- Turns a gearmotor's rotation into the push that closes one prosthetic finger. Heights z run from the housing's motor face, into the housing.
- Drive end: a 3 mm motor shaft with a tang 1.46 mm thick, ending between z = 3.6 and 4.0. The gearhead must take no side load.
- Thrust ball bearing, 4 x 9 x 4 mm, from z = 1 to 5; it takes the push.
- A 9 mm bore ends at z = 7.85. A 1 mm buffer and a 0.5 mm sliding washer lie at that end and hold the screw the other way; about 0.35 mm of float is wanted.
- A bronze nut, M4 x 0.7 and 9 mm long, travels between z = 7.85 and 28.2.
- Far support: a plain 3 mm hole from z = 30 to 33.2.
- Torque 0.053 N m; axial load 190 N in work, 760 N rarely. Greased.
- 400 a year.

Every feature but one is round about a single axis, so the screw is turned from 303 stainless, which cuts cleanly and resists rust indoors. Only the drive slot is milled.

The slot is 1.7 mm wide and 3 mm deep. The tang floats in it by 0.12 mm each way, which keeps side load off the gearhead and costs about 0.02 mm at the nut.

A 3.97 mm tail fits the bearing's shaft washer. The 8.6 mm collar bears on it and is 1 mm thick, which leaves the 0.35 mm of float. Behind the collar, a 3 mm relief lets the threading tool run out. It is the weakest section: 760 N / 7.07 mm² = 107 MPa.

The thread runs from z = 7.2 to 29.3 and so covers the nut's whole travel. A 2.96 mm journal then enters the far hole by 2.3 mm.

The model, in build123d:

```python
"""Lead screw."""

import math
from build123d import *

CUT = Mode.SUBTRACT
UP = (Align.CENTER, Align.CENTER, Align.MIN)
LEAD_IN = 0.3
FLANGE_SPIGOT = 1
THRUST_W = 4
COLLAR_D = 8.6
COLLAR_W = 1
SCREW_D = 4
JOURNAL_D = 3
JOURNAL_L = 2.3
TANG_L = 3
TANG_SLOT = 1.7  # the tang floats in it, so that the gearhead takes no side load; its backlash is 0.02 mm at the nut
RELIEF_D, RELIEF_L, SCREW_TAIL, TAIL_D = 3, 1.2, 1.2, 3.97  # the tail is bonded into the thrust bearing's shaft washer
WAY_END = 30
THREAD_SHORT = 0.7


def polar(radius, angle):
    return radius * math.cos(math.radians(angle)), radius * math.sin(math.radians(angle))


def heading(a, b):
    return math.degrees(math.atan2(b[1] - a[1], b[0] - a[0]))


def belt(discs):
    """A face whose outline runs anticlockwise round discs (x, y, radius): no radius is a corner, a negative one a hollow."""
    discs = [(d[0], d[1], d[2] if len(d) > 2 else 0) for d in discs]
    pairs = list(zip(discs, discs[1:] + discs[:1]))
    outs = [heading(a, b) - math.degrees(math.acos((a[2] - b[2]) / math.dist(a[:2], b[:2]))) for a, b in pairs]
    on = lambda disc, angle: Vector(*disc[:2]) + Vector(*polar(disc[2], angle))
    edges = []
    for (a, b), before, out in zip(pairs, outs[-1:] + outs, outs):
        if a[2]:
            sweep = (out - before) % 360 - 360 * (a[2] < 0)
            edges.append(Edge.make_three_point_arc(on(a, before), on(a, before + sweep / 2), on(a, out)))
        edges.append(Edge.make_line(on(a, out), on(b, out)))
    return Face(Wire(edges))


def rounded(corners):
    """A face within anticlockwise corners (x, y, fillet radius)."""
    discs = []
    for a, b, c in zip(corners[-1:] + corners, corners, corners[1:] + corners[:1]):
        bend = (heading(b, c) - heading(a, b) + 180) % 360 - 180
        radius = math.copysign(b[2], bend) if len(b) > 2 else 0
        dx, dy = polar(radius / math.cos(math.radians(bend / 2)), heading(a, b) + 90 + bend / 2)
        discs.append((b[0] + dx, b[1] + dy, radius))
    return belt(discs)


def spin(corners, mode=Mode.ADD):
    """Revolves an anticlockwise profile of (radius, z) about z."""
    revolve(Plane.XZ * rounded(corners), Axis.Z, mode=mode)


SCREW_FOOT = FLANGE_SPIGOT + THRUST_W  # where the lead screw's collar bears


def screw_profile(way_end):
    """Radius and z, from the slotted tail to the journal's end."""
    r, top, shoulder, journal = SCREW_D / 2, SCREW_FOOT + COLLAR_W, way_end - THREAD_SHORT, JOURNAL_D / 2 - 0.02
    return [(TAIL_D / 2 - LEAD_IN, SCREW_TAIL), (TAIL_D / 2, SCREW_TAIL + LEAD_IN), (TAIL_D / 2, SCREW_FOOT), (COLLAR_D / 2, SCREW_FOOT), (COLLAR_D / 2, top), (RELIEF_D / 2, top), (RELIEF_D / 2, top + RELIEF_L),
            (r, top + RELIEF_L), (r, shoulder - 0.3), (r - 0.3, shoulder), (journal, shoulder), (journal, way_end + JOURNAL_L - LEAD_IN), (journal - LEAD_IN, way_end + JOURNAL_L)]


way_end = WAY_END

with BuildPart() as screw:
    spin([(0, SCREW_TAIL), *screw_profile(way_end), (0, way_end + JOURNAL_L)])
    with Locations((0, 0, SCREW_TAIL)):
        Box(TANG_SLOT, 6, TANG_L, align=UP, mode=CUT)

result = screw.part
```
